A tracked carrier's drive hub turns on two 6206 ball bearings on a fixed 30 mm axle. Something has to keep their inner rings apart while the axle's end nut clamps them.

- Facing sides of the inner rings: 72 mm apart.
- Each inner ring's side face reaches from the 30 mm bore to 40 mm diameter. The outer rings turn and must not be touched.
- The hub's bore, 50 mm, turns round the piece.
- The M20 end nut is tightened to 200 N m, and all of its pull passes through the piece.
- The piece stands still, and the mechanic must be able to slide it on and off by hand.
- 200 a year, in a damp but closed space.

The nut's pull sets the wall: 200 N m / (0.2 × 0.020 m) = 50 kN. A plain tube, 38 mm outside and 31 inside, has 344 mm² left at its chamfered ends. That gives 145 MPa, safe in S235. At 36 mm outside it would be 218 MPa, too near the yield of 235.

The 38 mm diameter also stays within the inner rings' 40 mm, and 6 mm clear of the turning hub all round. The 31 mm bore slides over the axle with 0.5 mm of room on each side.

The length is the 72 mm between the rings. It is sawn from precision tube and faced at both ends, because the faces decide how squarely the bearings sit. The outer edges get a 0.3 mm chamfer, and zinc plating keeps off rust.

CAD program (CadQuery, mm):

```python
"""Hub spacer."""

import cadquery as cq

LARGE_BEARING = (30, 62, 16)
HUB_L = 104
SLEEVE_D = 38

sleeve = (
    cq.Workplane("XY")
    .circle(SLEEVE_D / 2)
    .extrude(HUB_L - 2 * LARGE_BEARING[2])
    .edges("%CIRCLE")
    .chamfer(0.3)
    .faces(">Z")
    .workplane()
    .hole(31)
)

result = sleeve
```
